The tailplane of our drone lies between two fins, and we need its upper surface. Measure from its leading edge and mid-span.

The section is symmetrical, 225 mm chord and 10% thick. The fins' own skins begin at ±345; inside, each fin offers a 14 mm spigot to bond to. Ribs at ±190, a printed centre piece within ±44 and foam in between support the skin. The lower skins meet it at mid-height along the nose.

An elevator follows, hinged 162 aft at mid-height. Its nose has a 6.5 mm radius and moves ±25°.

Servo and leads are reached from below, so nothing passes through the top. Air load is up to about 70 N over the whole tail. Far aft, every gram counts. Sun, rain, -25 to +45 °C; 60 aircraft a year.

One unbroken skin, 690 mm long, spans from fin to fin and ties both to the centre piece. It is formed from ASA sheet in a hollow tool and trimmed. Half a symmetrical section, split at mid-height, has no undercut.

The wall is 1.0 mm. An air load of 70 N over some 0.15 m² is under 500 Pa, and the foam below keeps the sheet in shape, so a thicker wall would only load the tail.

The skin ends 156.5 mm aft, a little behind the front of the elevator's nose. There its inner edge is 6 mm above the middle and 8.1 mm from the hinge. That leaves 1.6 mm to the 6.5 mm nose, which is round about the hinge and so keeps this gap at every angle. The overlap covers the gap from above.

At the nose the edge stops 0.09 mm above mid-height, half of the epoxy line to the lower skins. There are no holes.

The model, in OpenSCAD:

```openscad
// Stabiliser upper skin.

$fn = 96;

BOND = 0.18;  // epoxy line between a frame and a skin, and between two skins
STATIONS = [0, 0.5, 1.25, 2.5, 5, 10, 15, 20, 30, 40, 50, 60, 70, 80, 90, 100];
SKIN = 1.0;
TAIL_CHORD = 225;
STAB_HALF = 345;
TAIL_HALF = [0, 1.02, 1.58, 2.18, 2.96, 3.9, 4.46, 4.78, 5.0, 4.84, 4.41, 3.8, 3.08, 2.25, 1.33, 0.32];
ELEVATOR_U = 162;
STAB_SKIN_U = ELEVATOR_U - 5.5;

length = 2 * STAB_HALF;
steps = [for (s = STATIONS) sqrt(s)];  // spline parameter at each station
last_step = len(steps) - 1;

function unit(v) = v / norm(v);
function span(i) = steps[i + 1] - steps[i];
function chord_speed(p, i) = (p[i + 1] - p[i]) / span(i);

// Clamped cubic spline: forward elimination, then back substitution, for the velocity at each point.
function eliminate(p, start, i) =
    i == 0 ? [[0, start]] :
    let (
        rows = eliminate(p, start, i - 1),
        before = rows[i - 1],
        a = span(i - 1),
        b = span(i),
        pivot = 2 * (a + b) - b * before[0],
        rhs = 3 * (b * chord_speed(p, i - 1) + a * chord_speed(p, i))
    )
    concat(rows, [[a / pivot, (rhs - b * before[1]) / pivot]]);

function substitute(rows, end, i = 0) =
    i == len(rows) ? [end] :
    let (rest = substitute(rows, end, i + 1))
    concat([rows[i][1] - rows[i][0] * rest[0]], rest);

function velocities(p, first, last) =
    let (
        start = unit(first) * norm(chord_speed(p, 0)) * 0.95,
        end = unit(last) * norm(chord_speed(p, last_step - 1)) * 1.05
    )
    substitute(eliminate(p, start, last_step - 1), end);

function spline_point(p, v, i, s) =
    (1 + 2 * s) * pow(1 - s, 2) * p[i]
    + s * pow(1 - s, 2) * span(i) * v[i]
    + s * s * (3 - 2 * s) * p[i + 1]
    + s * s * (s - 1) * span(i) * v[i + 1];

function trace(p, v, n = $fn / 6) = concat(
    [for (i = [0 : last_step - 1], k = [0 : n - 1]) spline_point(p, v, i, k / n)],
    [p[last_step]]
);

// An aerofoil's contour from the nose aft; first and last are its end directions.
function foil_curve(points, first, last, inset) =
    let (v = velocities(points, first, last))
    inset == 0 ? trace(points, v) :
    let (moved = [for (i = [0 : last_step]) points[i] + unit([v[i][1], -v[i][0]]) * inset])
    trace(moved, velocities(moved, first, last));

function tail_half(inset = 0) = foil_curve(
    [for (i = [0 : last_step]) TAIL_CHORD / 100 * [STATIONS[i], TAIL_HALF[i]]],
    [0, 1], [1, -0.105], inset
);

function reversed(p) = [for (i = [len(p) - 1 : -1 : 0]) p[i]];

module skin_profile() {
    intersection() {
        polygon(concat(tail_half(), reversed(tail_half(SKIN))));
        translate([-1, BOND / 2])
            square([STAB_SKIN_U + 1, TAIL_CHORD]);
    }
}

rotate([90, 0, 90])
    linear_extrude(height = length, center = true)
        skin_profile();
```
